At the open front of a slide's middle rail, something must lead the shelf's rail back in when a person refits the shelf up to 4 mm off in height, and park the ball cage there while the shelf is away. Measured from that rail's front end, its back's outer face and mid-height: the back is 1.5 mm thick, a steel tab 12 mm wide, bent up last, closes the first 1.5 mm, the flanges start at 2.7 mm, their raceways come in to 9.8 mm from the middle, and hollows under these reach 10.4 mm from it. The shelf's rail is 15 mm high, with a tail narrowed to 10.6; the cage is a channel 16.3 mm high outside and 15.5 inside, its front may come forward to 9 mm, and it has a 3.4 mm hole in each side, 5 mm behind its front and 7.5 mm up. Use is dry, and 20,000 are needed a year.

Leading in and catching call for a slippery, springy material, so this is one acetal moulding.

Two cheeks form a funnel. It narrows from 20.4 mm to 15.5 over 3.5 mm, the cage's own inside height, so the shelf's rail arrives in line with the cage.

Behind the cheeks, two fingers 0.9 mm thick reach along the outside of the cage. Their catches click 0.3 mm into its holes. Bent that far over about 6 mm, a finger strains 1.5 × 0.9 × 0.3 / 6² = 1.1%, which acetal stands again and again.

The rail's own shape holds the guide, which slides in from the front before the tab is bent up. A floor 0.8 mm thick lies behind the steel tab and keeps it from coming out. Feet under the raceways keep it down. Rims in front of the flanges keep it from being pushed in.

CAD program (FreeCAD, mm):

```python
"""Nose guide. Its cheeks funnel the inner rail into the cage. As the tray comes off, its fingers catch the cage and park it at the mouth"""

import FreeCAD as App
import Part
from FreeCAD import Vector
from math import atan2, pi, radians, sin, tan

HEAD_H = 0.9
STRIP = 1.2
MIDDLE_T, MIDDLE_R = 1.5, 1.2  # right out, the middle rail alone bears the load and a push from the side
MIDDLE_CORNER = MIDDLE_T + MIDDLE_R
RACE_R, WRAP = 1.8, 30  # a raceway holds its ball WRAP degrees to each side
MIDDLE_BACK = STRIP + HEAD_H + 0.5  # passes over the screw heads
TO_MIDDLE = MIDDLE_CORNER + RACE_R
TO_RACE = MIDDLE_T + 2 * RACE_R
SIN = sin(radians(WRAP))
OUTER_ROW_Z = MIDDLE_BACK + MIDDLE_CORNER + TO_MIDDLE * SIN
INNER_ROW_Z = OUTER_ROW_Z + TO_RACE * SIN
CAGE_T = 0.4
CAGE_H = 16.3
GUIDE_L, GUIDE_H, GUIDE_T, GUIDE_FLOOR_W, GUIDE_FOOT_W = 8, 11, 0.8, 18, 20.6
GUIDE_Z = MIDDLE_T + GUIDE_T
THROAT_Y, MOUTH_Y, FUNNEL_L = CAGE_H / 2 - CAGE_T, 10.2, 3.5
CHEEK_Y, RIM_Y, RIM_L = 9.7, 11.8, MIDDLE_CORNER - 0.1
FINGER_Y, FINGER_T, FINGER_H = CAGE_H / 2 + 0.2, 0.9, 2
FINGER_Z = INNER_ROW_Z - MIDDLE_BACK - FINGER_H / 2
CATCH_X, CATCH_H, CATCH_BACK, CATCH_LEAD = 14, 0.5, 0.6, 1.5


def polygon_face(points):
    return Part.Face(Part.makePolygon(points + points[:1]))


# the cheek's walls lean in by half a degree
cheek_h = GUIDE_H - GUIDE_Z
lean = cheek_h * tan(radians(0.5))
funnel_angle = atan2(MOUTH_Y - THROAT_Y, FUNNEL_L)
bottom = [
    Vector(x, y, GUIDE_Z)
    for x, y in [(0, MOUTH_Y), (FUNNEL_L, THROAT_Y), (GUIDE_L, THROAT_Y), (GUIDE_L, RIM_Y), (0, RIM_Y)]
]
top = [
    Vector(lean, MOUTH_Y + lean * tan(pi / 4 - funnel_angle / 2), GUIDE_H),
    Vector(FUNNEL_L + lean * tan(funnel_angle / 2), THROAT_Y + lean, GUIDE_H),
    Vector(GUIDE_L - lean, THROAT_Y + lean, GUIDE_H),
    Vector(GUIDE_L - lean, RIM_Y - lean, GUIDE_H),
    Vector(lean, RIM_Y - lean, GUIDE_H),
]
faces = [polygon_face(bottom), polygon_face(top)]
for i in range(len(bottom)):
    j = (i + 1) % len(bottom)
    faces.append(polygon_face([bottom[i], bottom[j], top[j], top[i]]))
block = Part.makeSolid(Part.makeShell(faces))

# the notch behind the rim, with a conical inner corner
corner = Vector(RIM_L, CHEEK_Y, GUIDE_Z)
behind_rim = polygon_face([
    corner,
    Vector(RIM_L - lean, CHEEK_Y, GUIDE_H),
    Vector(GUIDE_L + 1, CHEEK_Y, GUIDE_H),
    Vector(GUIDE_L + 1, CHEEK_Y, GUIDE_Z),
]).extrude(Vector(0, RIM_Y + 1 - CHEEK_Y, 0))
beside_cheek = polygon_face([
    corner,
    Vector(RIM_L, CHEEK_Y - lean, GUIDE_H),
    Vector(RIM_L, RIM_Y + 1, GUIDE_H),
    Vector(RIM_L, RIM_Y + 1, GUIDE_Z),
]).extrude(Vector(GUIDE_L + 1 - RIM_L, 0, 0))
cone = Part.makeCone(0, lean, cheek_h, corner, Vector(0, 0, 1), 90)
cone.rotate(corner, Vector(0, 0, 1), 180)
cheek = block.cut([behind_rim, beside_cheek, cone])

# the foot, which lies under the rail's raceway
foot = Part.makeBox(
    GUIDE_L - RIM_L, GUIDE_FOOT_W / 2 - FINGER_Y, GUIDE_T, Vector(RIM_L, FINGER_Y, GUIDE_Z)
)

finger = polygon_face([
    Vector(x, y, FINGER_Z)
    for x, y in [(FUNNEL_L, FINGER_Y), (CATCH_X - CATCH_BACK, FINGER_Y), (CATCH_X, FINGER_Y - CATCH_H), (CATCH_X + CATCH_LEAD, FINGER_Y),
                 (CATCH_X + CATCH_LEAD, FINGER_Y + FINGER_T), (FUNNEL_L, FINGER_Y + FINGER_T)]
]).extrude(Vector(0, 0, FINGER_H))

# the floor, which lies behind the rail's tab
floor = Part.makeBox(
    GUIDE_L - MIDDLE_CORNER, GUIDE_FLOOR_W, GUIDE_T, Vector(MIDDLE_CORNER, -GUIDE_FLOOR_W / 2, MIDDLE_T)
)

side = cheek.fuse(foot).fuse(finger)
result = side.fuse(side.mirror(Vector(0, 0, 0), Vector(0, 1, 0))).fuse(floor).removeSplitter()
Part.show(result)
```
